- Closes the motor end of a wheel drive, carries one shaft bearing, and is the surface that the brake's lining rubs on. Datum: the housing's end face, on the axle; z runs into the housing, mm.
- Housing: 84 outside, 70.03 bore, four M3 threads on a 77 circle, at 45° to the vertical.
- Bearing: 19 outside, 6 wide, from z = -1.5 to 4.5. It must slide, pushed inward by a wave washer 18.6 across and 1 high behind it. The 8 mm shaft passes through.
- Inside: windings from z = 2.8, between 53.6 and 66 across; a shaft flange from z = 5.5.
- Brake on the outer face: 56 across, 1.5 N m, three M3 screws on a 48 circle.
- Encoder posts: M3 at (±17, -27.5), y up. A motor plug is glued on 34.5 above the axle.
- Closed drum, some condensation; 240 a year.

The brake settles the material. Its lining runs directly on this plate, and aluminium would score, so the plate is C45 steel, turned and then faced in soft jaws for a flat surface. Blackening keeps rust down inside the drum only while it holds oil, and oil under the lining would cost the brake its grip. So the plate is oiled after blackening, and its whole outer face is degreased before the brake and the motor plug go on. That face stays open to a film of rust, which can make the lining stick after a long stand.

The rim is 83 mm across and 4 mm thick, enough for four M3 heads outside the bore. A spigot of 69.96 mm enters the housing by 2 mm and centres the bearing on the axle. It stops 0.8 mm short of the windings. Where the brake screws and encoder posts go in, the plate is therefore 6 mm thick, a full two diameters of M3 thread.

In the middle a 26 mm boss reaches z = 4.5, level with the bearing's inner face and 1 mm clear of the shaft's flange. Its 19 mm seat is 7 mm deep, 6 for the bearing and 1 for the washer. The 15 mm hole behind leaves a ledge for the washer to push against.

The model, in CadQuery:

```python
"""End plate. z runs into the housing, as in the brief, but the housing's end face lies at z = -61 (LEG_IN)."""

import math
import cadquery as cq


def ring(pcd, count, start=0):
    return [(pcd / 2 * math.cos(a), pcd / 2 * math.sin(a)) for a in (math.radians(start + k * 360 / count) for k in range(count))]


def pairs(*points):
    return [(i * x, y) for x, y in points for i in (1, -1)]


CLEAR = {2.5: 2.9, 3: 3.4, 4: 4.5, 5: 5.5, 6: 6.6}
SLIP = 0.04  # off a pilot that slides in
EDGE = 0.4
LEG_IN = -61
DRIVE_D = 84
WHEEL_MOTOR = dict(d=70, stack=10, length=20, gap_d=51, bore=40, rim=2)  # frameless 70 x 10
MOTOR_BEARING, MOTOR_BEARINGS, BEARING_BOSS = (8, 19, 6), (-62.5, -40), 26  # 698
MOTOR_SPRING = (15.3, 18.6, 0.25, 1)  # wave washer: bore, outside, sheet, working height
END_PLATE, END_SCREWS = -65, ring(77, 4, 45)
BRAKE_SCREWS = ring(48, 3, 90)
ENCODER_SIZE = (42, 19)
ENCODER_HOLES = pairs((17, -4.5))
WHEEL_MAGNET_D = 25
MAGNET_GAP = 1
WHEEL_ENCODER_OFF = WHEEL_MAGNET_D / 2 + MAGNET_GAP + ENCODER_SIZE[1] / 2
WHEEL_POSTS = [(x, y - WHEEL_ENCODER_OFF) for x, y in ENCODER_HOLES]

(_, seat, width), start = MOTOR_BEARING, MOTOR_BEARINGS[0]

# flange, pilot and bearing boss
plate = (
    cq.Workplane("XY", origin=(0, 0, END_PLATE))
    .circle((DRIVE_D - 1) / 2)
    .extrude(LEG_IN - END_PLATE)
    .edges("%CIRCLE")
    .chamfer(EDGE)
    .faces(">Z")
    .workplane()
    .circle((WHEEL_MOTOR["d"] - SLIP) / 2)
    .extrude(2)
    .faces(">Z")
    .edges()
    .chamfer(EDGE)
    .faces(">Z")
    .workplane()
    .circle(BEARING_BOSS / 2)
    .extrude(start + width - (LEG_IN + 2))
)

# bearing seat, with room for the spring, and the bore behind it
plate = (
    plate.faces(">Z")
    .workplane()
    .hole(seat, width + MOTOR_SPRING[3])
    .faces(">Z")
    .edges()
    .chamfer(EDGE)
    .faces(">Z")
    .workplane()
    .hole(seat - 4)
    .edges(cq.selectors.RadiusNthSelector(0))
    .chamfer(EDGE)
)

# screw holes
drills = cq.Workplane("XY", origin=(0, 0, END_PLATE))
result = plate.cut(
    drills.pushPoints(END_SCREWS).circle(CLEAR[3] / 2).extrude(LEG_IN - END_PLATE)
).cut(
    drills.pushPoints(BRAKE_SCREWS + WHEEL_POSTS).circle(3 / 2).extrude(LEG_IN + 2 - END_PLATE)
)
```
